All connectors of a small camera come out through one plate at the back of its base. Positions are (across from the centre line, height from the floor), seen from behind with right positive.

- Housing opening: from the lower edge at 11.2, where it is 106.5 wide, up to 63.2, where it is 105.4
- M3 fixing lugs: (±46.5, 16) and (±46.5, 56.5)
- Board sockets: HDMI 15 x 5.8 at (18, 17.2); USB-C 9 x 3.3 at (−27, 14.7); RJ45 16 x 13.4 at (−11.3, 19.7); DC jack, bore 6.3, at (2, 19.5)
- BNC, thread 12.7, at (8, 54.5); mini-DIN, 9.8 across, at (−8, 54.5); audio jack, 6 across, at (−10, 39.5); button, 5.6 across, at (10, 39.5)
- Port board's M3 standoffs: (±18, 46)
- Antenna sockets, 6.35 thread with a flat 2.7 above centre, at (±26.5, 36.3); they must not turn when tightened
- Cooling air enters round (−42, 29.5) and leaves round (42, 29.5)

The quantity is 4,000 a year.

Everything here is a hole in a flat plate, so the panel is laser-cut from 1 mm steel with no bends and no press tool. Steel is about three times as stiff as aluminium of the same thickness, which helps where the antennas lever on it.

The plate is 105 x 51.7, leaving at least 0.2 at each side of the housing's opening. The HDMI, USB-C and RJ45 sockets get about 0.45 of room all round, so the panel never fights the solder joints. The BNC has only 0.1 a side, since its nut clamps it here.

Each antenna hole is 6.5 with a flat 2.8 above its centre. That flat holds the socket while its nut is tightened. Four upright slots on each side, 17 x 2.6, pass the cooling air. Screw holes are 3.4 for M3.

The model, in CadQuery:

```python
"""Rear panel."""

import cadquery as cq

PANEL_T = 1
PANEL_HALF = 52.5
PANEL_Z = (11.3, 63)
PANEL_SCREW_Y = 46.5
PANEL_SCREW_Z = (16, 56.5)
AIR_SLOT, AIR_SLOT_PITCH, AIR_SLOTS, AIR_SLOTS_AT = (17, 2.6), 4.3, 4, (42, 29.5)  # in the panel
PCB = 1.6
MAIN_Z = 11.4
PORT_Y = {"USB": -27, "LAN": -11.3, "DC": 2, "HDMI": 18}
HDMI_FOOT = 1.3
BNC_THREAD = 12.7
PORT_STANDOFF = (18, 46)
UPPER = {"SERIAL": (-8, 54.5), "SDI": (8, 54.5), "AUDIO": (-10, 39.5), "BUTTON": (10, 39.5)}
ANTENNA_Y = 26.5
ANTENNA_Z = 36.3
MAIN_TOP = MAIN_Z + PCB
PORT_STANDOFFS = [(side * PORT_STANDOFF[0], PORT_STANDOFF[1]) for side in (-1, 1)]


def rounded_plate(w, h, r, x, y):
    """A plate as thick as the panel, with rounded corners, centred on (x, y)."""
    return (
        cq.Workplane("XY")
        .box(w, h, PANEL_T, centered=(True, True, False))
        .edges("|Z")
        .fillet(r)
        .translate((x, y, 0))
    )


def rear_panel():
    """The rear panel, seen from behind: x runs to the right from the centre line, and y is the height from the floor."""
    low, high = PANEL_Z
    panel = rounded_plate(2 * PANEL_HALF, high - low, 1, 0, (low + high) / 2)
    for name, w, h, up in (("HDMI", 15.9, 6.7, 2.9 + HDMI_FOOT), ("USB", 9.9, 4.2, 1.65), ("LAN", 16.9, 14.3, 6.7)):  # HDMI type A, USB-C, RJ45
        panel = panel.cut(rounded_plate(w, h, 1.6 if name == "USB" else 0.5, PORT_Y[name], MAIN_TOP + up))

    round_holes = cq.Workplane("XY").moveTo(PORT_Y["DC"], MAIN_TOP + 6.5).circle(4).extrude(PANEL_T)
    for name, d in (("AUDIO", 6.5), ("SERIAL", 10.8), ("SDI", BNC_THREAD + 0.2), ("BUTTON", 6.5)):
        round_holes = round_holes.moveTo(*UPPER[name]).circle(d / 2).extrude(PANEL_T)

    antennas = (  # RP-SMA, with a flat
        cq.Workplane("XY")
        .pushPoints([(side * ANTENNA_Y, ANTENNA_Z) for side in (-1, 1)])
        .circle(6.5 / 2)
        .extrude(PANEL_T)
    )
    flats = (
        cq.Workplane("XY")
        .pushPoints([(side * ANTENNA_Y, ANTENNA_Z + 3.3) for side in (-1, 1)])
        .rect(5, 1)
        .extrude(PANEL_T)
    )

    screws = (
        cq.Workplane("XY")
        .pushPoints([(side * PANEL_SCREW_Y, z) for side in (-1, 1) for z in PANEL_SCREW_Z] + PORT_STANDOFFS)
        .circle(3.4 / 2)
        .extrude(PANEL_T)
    )

    air_slots = (  # air comes in on the left, and leaves on the right
        cq.Workplane("XY")
        .pushPoints([
            (side * AIR_SLOTS_AT[0] + (i - (AIR_SLOTS - 1) / 2) * AIR_SLOT_PITCH, AIR_SLOTS_AT[1])
            for side in (-1, 1)
            for i in range(AIR_SLOTS)
        ])
        .slot2D(*AIR_SLOT, 90)
        .extrude(PANEL_T)
    )
    return panel.cut(round_holes).cut(antennas.cut(flats)).cut(screws).cut(air_slots)


result = rear_panel()
```
